Screwed into a pipe fitting by its 1/2-14 NPT male end, this piece closes the inlet side of a ball valve and holds the upstream seat. Measured from the ball's centre along the pipe, the valve body's mouth is a flat face at 15 mm, 33 mm across, with a gasket recess 30.6 mm wide in it and an M28 x 1 internal thread from 14 to 7 mm; the seat, 21.05 mm across, must have its back at 12 mm, and its front, at 8 mm, must touch a 25 mm ball. Water at 69 bar, 103 in test, passes through an opening of at least 13 mm, a spanner here must take the whole torque of fitting the valve to the pipe, and 50,000 a year go outdoors near ammonia.

The flange's face and the seat pocket's floor decide how hard the seat is squeezed, so both are turned in one chucking, 3 mm apart. The rest is an investment casting in 304, which stands ammonia.

The flange is 6 mm thick with six cast flats, 31.8 mm apart for a 32 mm spanner. It sits next to the pipe thread, so fitting torque does not pass through the M28 joint. At the flats it still covers 0.6 mm of the body's face outside the gasket recess.

A relief 1.5 mm wide behind the M28 thread lets the flange come home metal to metal. The pocket is 21 mm across and 3.7 deep, with about 2.9 mm of metal between it and the root of the M28 thread, so the seat cannot spread.

The bore is 15 mm. Under the first pipe threads about 1.4 mm of wall remains: 10.3 × 15 / (2 × 1.4) = 55 MPa at 103 bar.

The part in FreeCAD (millimetres):

```python
"""Inlet cap."""

import math

import FreeCAD as App
import Part
from FreeCAD import Vector

PORT_D = 15
BORE_CHAMFER = 0.4
SEAT_BACK = 12
POCKET_D = 21
POCKET_X = 8.3
JOINT_D = 28
JOINT_CHAMFER = 0.7
RELIEF_D, RELIEF_W = 26.6, 1.5
MOUTH_X = -15
BLEND = 1
INLET_X, FLANGE_X, FLANGE_D, FLANGE_AF, FLANGE_R = -39.5, -21, 35, 31.8, 0.7  # flats for a 32 spanner
PIPE_D = 21.3
NPT_TIP_D = 20.7
NPT_TAPER = 1 / 16
NPT_CHAMFER = 1.2
NPT_FULL_X = INLET_X + (PIPE_D - NPT_TIP_D) / NPT_TAPER

ORIGIN = Vector(0, 0, 0)
X_AXIS = Vector(1, 0, 0)


def section(points):
    """A half section, ready to be revolved."""
    corners = [Vector(x, 0, r) for x, r in points]
    return Part.Face(Part.makePolygon(corners + corners[:1]))


def cap_outside():
    """The cap's cast skin, solid: the flange with its six flats, and the plain neck."""
    corner_r = FLANGE_AF / math.cos(math.pi / 6) / 2
    corners = [
        Vector(0, corner_r * math.cos(math.radians(a)), corner_r * math.sin(math.radians(a)))
        for a in range(0, 360, 60)
    ]
    hexagon = Part.Face(Part.makePolygon(corners + corners[:1])).extrude(Vector(INLET_X, 0, 0))

    arc_start = Vector(MOUTH_X, 0, FLANGE_D / 2 - FLANGE_R)
    arc_end = Vector(MOUTH_X - FLANGE_R, 0, FLANGE_D / 2)
    bulge = FLANGE_R * math.sqrt(0.5)
    arc_mid = Vector(arc_end.x + bulge, 0, arc_start.z + bulge)
    outline = Part.makePolygon([
        arc_end,
        Vector(FLANGE_X, 0, FLANGE_D / 2),
        Vector(FLANGE_X, 0, 0),
        Vector(MOUTH_X, 0, 0),
        arc_start,
    ])
    profile = Part.Wire([Part.Arc(arc_start, arc_mid, arc_end).toShape()] + outline.Edges)
    flange = Part.Face(profile).revolve(ORIGIN, X_AXIS, 360).common(hexagon)
    back_edges = [e for e in flange.Edges if e.BoundBox.XMax < FLANGE_X + 0.01]
    flange = flange.makeFillet(FLANGE_R, back_edges)

    neck = Part.makeCylinder(
        PIPE_D / 2, NPT_FULL_X - INLET_X if False else FLANGE_X - NPT_FULL_X,
        Vector(NPT_FULL_X, 0, 0), X_AXIS,
    ) if False else Part.makeCylinder(
        PIPE_D / 2, FLANGE_X - NPT_FULL_X, Vector(NPT_FULL_X, 0, 0), X_AXIS
    )
    outside = flange.fuse(neck)
    root = Vector(FLANGE_X, 0, 0)
    root_edge = min(outside.Edges, key=lambda e: e.CenterOfMass.distanceToPoint(root))
    return outside.makeFillet(BLEND, [root_edge])


pipe_end = section([
    (INLET_X, 0), (NPT_FULL_X, 0), (NPT_FULL_X, PIPE_D / 2),
    (INLET_X + NPT_CHAMFER, (NPT_TIP_D + NPT_CHAMFER * NPT_TAPER) / 2), (INLET_X, NPT_TIP_D / 2 - NPT_CHAMFER),
]).revolve(ORIGIN, X_AXIS, 360)

# threaded spigot with the seat's pocket
spigot = section([
    (MOUTH_X, 0), (-SEAT_BACK, 0), (-SEAT_BACK, POCKET_D / 2), (-POCKET_X, POCKET_D / 2),
    (-POCKET_X, JOINT_D / 2 - JOINT_CHAMFER), (-POCKET_X - JOINT_CHAMFER, JOINT_D / 2),
    (MOUTH_X + RELIEF_W, JOINT_D / 2), (MOUTH_X + RELIEF_W, RELIEF_D / 2), (MOUTH_X, RELIEF_D / 2),
]).revolve(ORIGIN, X_AXIS, 360)

bore = section([
    (INLET_X, 0), (INLET_X, PORT_D / 2 + BORE_CHAMFER), (INLET_X + BORE_CHAMFER, PORT_D / 2),
    (0, PORT_D / 2), (0, 0),
]).revolve(ORIGIN, X_AXIS, 360)

result = cap_outside().fuse(pipe_end).fuse(spigot).cut(bore).removeSplitter()
Part.show(result)
```
